Each of the two cargo boxes on a hotel delivery robot needs a fixed cover over its leading end. The datum is the front of the box's metal flange, on the centre line, at the height of the box's underside; all in mm.

- Cover a width of 404, from the underside up to a lid whose lower edge is at 325 and reaches 28 forward.
- Fix to four metal tabs with clearance holes for 4.2 screws, driven from inside the box. The tabs' front faces are 14 forward, with holes at (±110, 22) and (±179, 240).
- Clear the end of the cargo tub, which fills ±174 across and 46 to 311 in height and leans from 21 forward at its foot to 26 at its top. The ends of its two front screws, at (±80, 68), stand 26.3 forward.
- No screws may show. Guests see it at close range, and people push against it with up to 50 N.
- 4,000 a year.

At 4,000 a year a mould pays, and it gives a curved, screwless face with its bosses in one piece. I use ABS with 3 mm walls, painted.

The shell is a shallow pillow, 31 mm deep. Its face stands 35 mm ahead of the flange, so the inside is at 32 and the tub's end at 26. Three upright ribs, 4 mm high and 1.7 thick, stiffen the broad face against a push and still leave about 3 mm to the tub at their upper ends, where it leans closest. The outer two pass the ends of the tub's screws with 1.7 mm to spare, which is the least gap.

The sides round in toward the face and already lean at the rim, so the shell leaves the mould straight forward. The top is cut flat at 323 mm, 2 below the lid, with 1° of draft.

Four bosses run from the tabs to the inner face, along the pull, so no slides are needed. A fine crease, 0.5 mm deep, crosses the foot.

CAD program (CadQuery, mm):

```python
"""Front shell, placed as in the robot: z runs up from the box's underside, forward is -y, and the flange's front lies at y = -124."""

import math
import cadquery as cq

WALL = 3
DRAFT = 1
CORNER_R = WALL / 2  # inside corners between walls
BOSS_D, PILOT_D = 8.4, 3.5  # for 4.2 tapping screws
RIB_T, RIB_H = 1.7, 4
SIDES = (-1, 1)
BOX_X = 202
FRONT_Y, FRONT_DEEP, FRONT_H = -128, 31, 323
FRONT_R, FRONT_TOP_R, FRONT_CREST = 45, 70, 365  # the pillow would close at the crest, but the lid cuts it short
FRONT_ROUND = (30, 15, 105)  # sides, bottom, top
CREASE_Z, CREASE_W, CREASE_DEEP = 31, 2, 0.5  # a line along the pillow's foot
FRONT_SEAT = -138
FRONT_SCREW_LOW = (110, 22)
FRONT_SCREW_HIGH = (179, 240)
FORE = (0, -1, 0)


def tan(degrees):
    return math.tan(math.radians(degrees))


def sin(degrees):
    return math.sin(math.radians(degrees))


def cos(degrees):
    return math.cos(math.radians(degrees))


def across(y):
    """The plane (x, z) at y; it faces forward."""
    return cq.Plane.named("XZ", origin=(0, y, 0))


def mirrored(half):
    return [*half, *[(-c[0], *c[1:]) for c in reversed(half)]]


def outline(plane, corners):
    """A polygon of corners (u, v, radius)."""
    face = cq.Face.makeFromWires(cq.Wire.makePolygon([cq.Vector(u, v, 0) for u, v, _ in corners], close=True))
    for u, v, radius in corners:
        corner = min(face.Vertices(), key=lambda p: (p.Center() - cq.Vector(u, v, 0)).Length)
        face = face.fillet2D(radius, [corner])
    return face.outerWire().moved(plane.location)


def boss(part, mouth, way, length, d=BOSS_D, pilot=PILOT_D, floor=0.8):
    """A screw boss from its mouth along way to the wall; the pilot is cored a little into the wall."""
    mouth, way = cq.Vector(*mouth), cq.Vector(*way)
    post = cq.Solid.makeCone(d / 2, d / 2 + (length + 1) * tan(0.6), length + 1, mouth, way)
    core = cq.Solid.makeCone(pilot / 2, pilot / 2 - (length + floor) * tan(0.55), length + floor, mouth, way)
    return part.union(cq.Workplane(obj=post)).cut(cq.Workplane(obj=core))


def front_body(inset):
    side, bottom, top = FRONT_ROUND

    def section(a):
        f = 1 - cos(a + 3 * (1 - a / 84)) - (1 - cos(3)) * (1 - a / 84)
        x, shrink = BOX_X - inset - (side - inset) * f, inset + (bottom - inset) * f
        view = [(x, shrink, FRONT_R - shrink), (x, FRONT_CREST - inset - (top - inset) * f, FRONT_TOP_R - inset - (side - inset) * f)]
        return outline(across(FRONT_Y - (FRONT_DEEP - inset) * sin(a) / sin(84)), mirrored(view))

    pillow = cq.Solid.makeLoft([section(a) for a in range(0, 85, 12)])
    lid = cq.Plane(origin=(0, FRONT_Y, FRONT_H - inset), xDir=(1, 0, 0), normal=(0, -sin(DRAFT), cos(DRAFT)))
    body = cq.Workplane(obj=pillow).cut(cq.Workplane(lid).rect(3 * BOX_X, 3 * BOX_X).extrude(FRONT_H))
    if inset == WALL:
        body = body.faces("%PLANE").faces(">Z").edges("not >Y").fillet(CORNER_R)
    return body


FRONT_SCREWS = mirrored([FRONT_SCREW_LOW, FRONT_SCREW_HIGH])

face, inside = FRONT_Y - FRONT_DEEP, FRONT_Y - FRONT_DEEP + WALL
crease = [(face + CREASE_DEEP, CREASE_Z), *[(face - CREASE_DEEP, CREASE_Z - s * CREASE_W) for s in SIDES]]
ribs = (
    cq.Workplane("ZX", origin=(0, inside, 0))
    .pushPoints([(150, x) for x in (-80, 0, 80)])
    .rect(220, RIB_T)
    .extrude(RIB_H, taper=DRAFT)
)
front = (
    front_body(0)
    .cut(front_body(WALL))
    .cut(cq.Workplane("YZ").polyline(crease).close().extrude(BOX_X, both=True))
    .union(ribs)
)
for x, z in FRONT_SCREWS:
    front = boss(front, (x, FRONT_SEAT, z), FORE, FRONT_SEAT - inside - 0.6)

result = front
```
